Each wheel bearing of a heavy rail cart sits in a flanged housing, which needs a seat on the beam's 10 mm steel wall; 400 seats a year. Measured from the axle, the housing has a round spigot of 160 diameter that reaches 11 to 19 mm into the seat, a foot 250 wide and 190 high, and four M16 bolts at 105 either side and 60 above and below. The wall has a slot 170 wide, open at the bottom, because the complete wheel with its housings is laid in from below, and an 18 mm hole behind each bolt, where tap and bolt run out. Wheel and drive push the housing up with as much as 33 kN, and the bolts shouldn't carry that. Welding on the frame may draw the seat in by some tenths. The rail top is 150 below the axle, and 50 mm above it must stay free.

On the rails the load always acts upward, and the housing comes from below, so a U that is open at the bottom does both jobs: its crown carries the weight and its mouth lets the spigot in. At the shortest reach, with 10 mm in contact, 33 kN over 160 x 10 is 21 MPa.

I cut the pad by laser from 20 mm S235 with stock left in the seat, then mill the seat before welding. It is 160.5 wide, so that it can draw in, and its centre is 0.25 low, which keeps the crown at the spigot's height. The mouth widens by 5 mm each side, and a 3 mm bevel along the face's lower edge leads the foot on.

The pad is 280 wide and runs from 140 above the axle to 94 below. The four M16 threads go right through and are tapped once the frame is welded.

CAD program (FreeCAD, mm):

```python
"""Housing pad."""

import FreeCAD as App
import Part
from FreeCAD import Vector

RAIL_H = 90
THICK = 20
CLEARANCE = 50  # above the rail top
TREAD_D = 300
AXLE_Z = RAIL_H + TREAD_D / 2
SPIGOT_D = 160
BOLT_PITCH = (210, 120)
BOLTS = [(i * BOLT_PITCH[0] / 2, j * BOLT_PITCH[1] / 2) for i, j in ((1, 1), (-1, 1), (-1, -1), (1, -1))]
PAD_W = 280
PAD_UP = 140
PAD_DOWN = AXLE_Z - RAIL_H - CLEARANCE - 6
PAD_MOUTH = 5
PAD_LEAD = 3
SEAT_D = SPIGOT_D + 0.5  # room for the pad to draw in as it is welded
SEAT_DROP = (SEAT_D - SPIGOT_D) / 2


def pad_outline(seat):
    """The housing's spigot bears in the crown of the U; the mouth leads it in."""
    side = [(seat / 2, -SEAT_DROP), (seat / 2, PAD_MOUTH - PAD_DOWN), (seat / 2 + PAD_MOUTH, -PAD_DOWN), (PAD_W / 2, -PAD_DOWN), (PAD_W / 2, PAD_UP)]
    points = [Vector(x, y, 0) for x, y in [*side, *[(-x, y) for x, y in reversed(side)]]]
    crown = Part.Arc(points[-1], Vector(0, seat / 2 - SEAT_DROP, 0), points[0]).toShape()
    return Part.Face(Part.Wire([*Part.makePolygon(points).Edges, crown]))


pad = pad_outline(SEAT_D).extrude(Vector(0, 0, THICK))
for y, radius in ((-PAD_DOWN, 10), (PAD_UP, 20)):
    corners = [
        e for e in pad.Edges
        if abs(abs(e.CenterOfMass.x) - PAD_W / 2) < 1e-4 and abs(e.CenterOfMass.y - y) < 1e-4
    ]
    pad = pad.makeFillet(radius, corners)

lead = [(-PAD_DOWN, THICK - PAD_LEAD), (PAD_LEAD - PAD_DOWN, THICK), (-PAD_DOWN, THICK)]  # leads the housing's foot onto the face
lead_wire = Part.makePolygon([Vector(-PAD_W / 2, y, z) for y, z in [*lead, lead[0]]])
pad = pad.cut(Part.Face(lead_wire).extrude(Vector(PAD_W, 0, 0)))

for x, y in BOLTS:
    pad = pad.cut(Part.makeCylinder(16 / 2, THICK, Vector(x, y, 0)))  # M16

result = pad
Part.show(result)
```
